A hose coupling has to be joined to the water pipe at the rear of a firefighting robot. Please design the piece between them.

The pipe is stainless, 76.1 × 3, and ends in a flat cut that turns the line down by 6°. Your piece stands square on that cut. Take the cut as datum.

The coupling has a G 2½ female thread, 26 deep. It also holds a cone strainer that reaches 82 back past your piece's outer end. The cone is 55 across at that end and 32 at its tip. It should not reach into the bend.

Working pressure is 10 bar. A dragged hose pulls along the axis with 800 N. Water may be dirty, and the piece stays wet. We make 20 robots a year, with one inlet each.

The nipple is turned from hollow 304 bar, so it welds to the stainless pipe without a change of metal. The outside is painted black with the pipe.

It is 92 long. The strainer takes up 82 of that and ends 10 short of the bend. The 65 bore leaves 5 round the cone at its widest.

The outside matches the pipe at 76.1 up to the thread. A relief 6 wide and 71 in diameter lets the threading tool run out, then 26 mm of G 2½ thread follow, with a 1.6 chamfer at the mouth.

The relief is the thinnest place, with a 3 mm wall. Pressure puts 1 × 65 / 6 = 11 MPa round it. Along the axis, 3,320 N of water thrust and 800 N of hose pull act on 641 mm², which is 6.4 MPa. Threading and welding settle this wall, not strength.

The model, in FreeCAD:

```python
"""Inlet nipple."""

import FreeCAD as App
import Part
from FreeCAD import Vector

pipe_d = 76.1
inlet_l = 92
inlet_thread_d = 75.2
inlet_thread_l = 26


def rod(d, z0, z1):
    return Part.makeCylinder(d / 2, z1 - z0, Vector(0, 0, z0))


def rims(part, d, z):
    """The round edges about z at the given diameter and height."""
    return [e for e in part.Edges if isinstance(e.Curve, Part.Circle)
            and abs(2 * e.Curve.Radius - d) < 1e-3
            and (e.Curve.Center - Vector(0, 0, z)).Length < 1e-3]


part = rod(pipe_d, 0, inlet_l - inlet_thread_l - 6).multiFuse([
    rod(71, 0, inlet_l),
    rod(inlet_thread_d, inlet_l - inlet_thread_l, inlet_l),
]).removeSplitter()
part = part.cut(rod(65, 0, inlet_l))
part = part.makeChamfer(1.6, rims(part, inlet_thread_d, inlet_l))

result = part
Part.show(result)
```
